At the back of an outdoor robot a fixed panel carries the wired fittings, so that the hood over it lifts off free. It stands on a flat tray, held by four M5 threads in a row at 21 and 63 mm either side of the middle. The hood's back wall has its inner face 13.5 ahead of that row and an opening 124 wide and 108 high, widened to 141 over its lowest 7 to let a foot out; the tray ends 14.5 behind the row. The panel takes a battery switch (22 neck, 36 body, two M4 screws 48 apart), an M16 charging socket and three M25 glands with 32 mm nuts, whose leads arrive from below. Allow a 50 N push on the charging plug. Splash and meltwater; two a year.

I make it from one piece of 3 mm 5052, laser-cut with every hole, bent once and coated. Its foot turns rearward over the row of threads, so the screws are reached from outside.

The upright is 140 wide and 116 high. It stands 0.5 inside the hood's wall and laps the opening by 8 mm at both sides and the top, which sheds water with no seal to disturb. Over the lowest 7 mm, where the foot passes out, the sides have no lap but a gap of 0.5 mm each, so a little splash can get in there.

The glands sit low, at 50 mm, so that their leads can rise into them and drip first. At 42 mm spacing their nuts clear each other by 5 mm across the corners. Switch and charging socket share a row at 90 mm, where a hand gets at them above the leads.

A 50 N push at that height puts 4.5 N m into the bend, or 21 MPa. Across the gland holes, with 64 mm of metal left and 40 mm of lever, it is about the same.

CAD program (FreeCAD, mm):

```python
"""Switch panel. Stands on the tray in the hood's back, with main switch, charging socket and cable glands.

X points forward, Y left, Z up from the tray's top face; the row of threads lies at x = -184.5."""

import math

import FreeCAD as App
import Part
from FreeCAD import Vector

X, Y, Z = Vector(1, 0, 0), Vector(0, 1, 0), Vector(0, 0, 1)
CLEAR = {3: 3.4, 4: 4.5, 5: 5.5, 6: 6.6, 8: 9}  # clearance holes by thread
TUB_X = 200
PAN_T = 3
CROSS_BAR_W = 25
TRAY_SCREW_Y = (-63, -21, 21, 63)
CROSS_BAR_X = TUB_X - PAN_T - CROSS_BAR_W / 2
CASE_WALL = 3
HOOD_REAR = -174
PANEL_X = HOOD_REAR + CASE_WALL + 0.5
PANEL_Y = 70
PANEL_H = 116
PANEL_T = 3
SWITCH_AT, SWITCH_SCREW_Y, CHARGE_AT, CHARGE_THREAD = (32, 90), 24, (-36, 90), 16
GLANDS = {"Motor gland": (-42, 4, 3.5), "Feeder gland": (0, 4, 4.5), "Signal gland": (42, 6, 3.5)}
GLAND_Z = 50
GLAND_THREAD = 25


def holes(d, starts, way, depth):
    """Cutters for holes from each start along a way."""
    return [Part.makeCylinder(d / 2, depth, Vector(*start), way) for start in starts]


def bent_strip(end, back, top, thickness, y):
    """The section of bent sheet at y, with its foot from end and its upright's rear face at back; the inside radius of the bend is one thickness."""
    front = back + thickness
    cx, cz = back - thickness, 2 * thickness  # centre of the bend

    def bend(radius):
        k = radius * math.sqrt(0.5)
        return Part.Arc(Vector(cx, y, cz - radius), Vector(cx + k, y, cz - k), Vector(cx + radius, y, cz)).toShape()

    def line(x1, z1, x2, z2):
        return Part.makeLine(Vector(x1, y, z1), Vector(x2, y, z2))

    edges = [
        line(end, 0, cx, 0),
        bend(2 * thickness),
        line(front, cz, front, top),
        line(front, top, back, top),
        line(back, top, back, cz),
        bend(thickness),
        line(cx, thickness, end, thickness),
        line(end, thickness, end, 0),
    ]
    return Part.Face(Part.Wire(edges))


def on_xy(points, z=0):
    """Points of a plan at a height."""
    return [(x, y, z) for x, y in points]


TRAY_SCREWS = [(-CROSS_BAR_X, y) for y in TRAY_SCREW_Y]
SWITCH_SCREWS = [(SWITCH_AT[0] + k * SWITCH_SCREW_Y, SWITCH_AT[1]) for k in (-1, 1)]

section = bent_strip(1 - TUB_X, PANEL_X, PANEL_H, PANEL_T, -PANEL_Y)
panel = section.extrude(Y * (2 * PANEL_Y))
top_corners = [
    e for e in panel.Edges
    if abs(e.CenterOfMass.z - PANEL_H) < 0.01 and abs(abs(e.CenterOfMass.y) - PANEL_Y) < 0.01
]
panel = panel.makeFillet(4, top_corners)

cutters = holes(CLEAR[5], on_xy(TRAY_SCREWS), Z, PANEL_T)
cutters += holes(23, [(PANEL_X, *SWITCH_AT)], X, PANEL_T)
cutters += holes(CLEAR[4], [(PANEL_X, y, z) for y, z in SWITCH_SCREWS], X, PANEL_T)
cutters += holes(CHARGE_THREAD + 0.2, [(PANEL_X, *CHARGE_AT)], X, PANEL_T)
cutters += holes(GLAND_THREAD + 0.2, [(PANEL_X, y, GLAND_Z) for y, *_ in GLANDS.values()], X, PANEL_T)

result = panel.cut(cutters)
Part.show(result)
```
